- Separates the welded copper links on a battery's end from the case wall; one lies on each end of the pack.
- The pack has 18 cells in six columns of three. Its end face is 135.6 × 68.4 mm with 11.8 mm corner radii, and the links stay inside that outline, apart from two tabs for the main leads.
- Between links and case wall there is 1.3 mm.
- Sensing leads, 1 mm thick, are soldered to the links up to 7 mm in from one long edge, at 14 and 56 mm to either side of the middle. They must stay reachable.
- Up to 25.2 V; vibration, and shocks of 15 g.
- 300 a year. One shape should serve both ends.

A flat sheet is enough, provided that it can't wear through against the copper. I take polycarbonate, 0.5 mm thick: it is tough, and it leaves 0.8 mm of the 1.3 mm gap for glue and play. The 1 mm leads wouldn't fit over it, so they and their solder stay in notches, where they have the full 1.3 mm.

The outline repeats the pack's end face, 135.6 × 68.4 mm with the same corners, so the links are covered except at their soldering places and lead tabs. Four notches in one long edge, 6 mm wide and 8 mm deep, open the soldering places, which reach 7 mm in. Their inner corners are rounded to 2 mm, so that no crack starts there.

The notches lie symmetrically about the middle, so the same sheet fits either end. A flatbed cutter's knife needs no tool made for the part and leaves a clean edge, where a laser would char polycarbonate; 300 flat pieces a year wouldn't repay a die.

The model, in CadQuery:

```python
"""Pack insulator."""

import cadquery as cq

CELL_PITCH = 22.4
SERIES, PARALLEL = 6, 3
PACK_L, PACK_H = SERIES * CELL_PITCH + 1.2, PARALLEL * CELL_PITCH + 1.2
TAP_Y, TAP_NOTCH = (-56, -14, 14, 56), (6, 8)  # where the balancing leads reach the links
INSULATOR_T = 0.5

notches = (
    cq.Workplane("XY")
    .pushPoints([(y, PACK_H / 2) for y in TAP_Y])
    .rect(TAP_NOTCH[0], 2 * TAP_NOTCH[1])
    .extrude(INSULATOR_T)
    .edges("|Z")
    .fillet(2)
)

insulator = (
    cq.Workplane("XY")
    .rect(PACK_L, PACK_H)
    .extrude(INSULATOR_T)
    .edges("|Z")
    .fillet((CELL_PITCH + 1.2) / 2)
    .cut(notches)
)

result = insulator
```
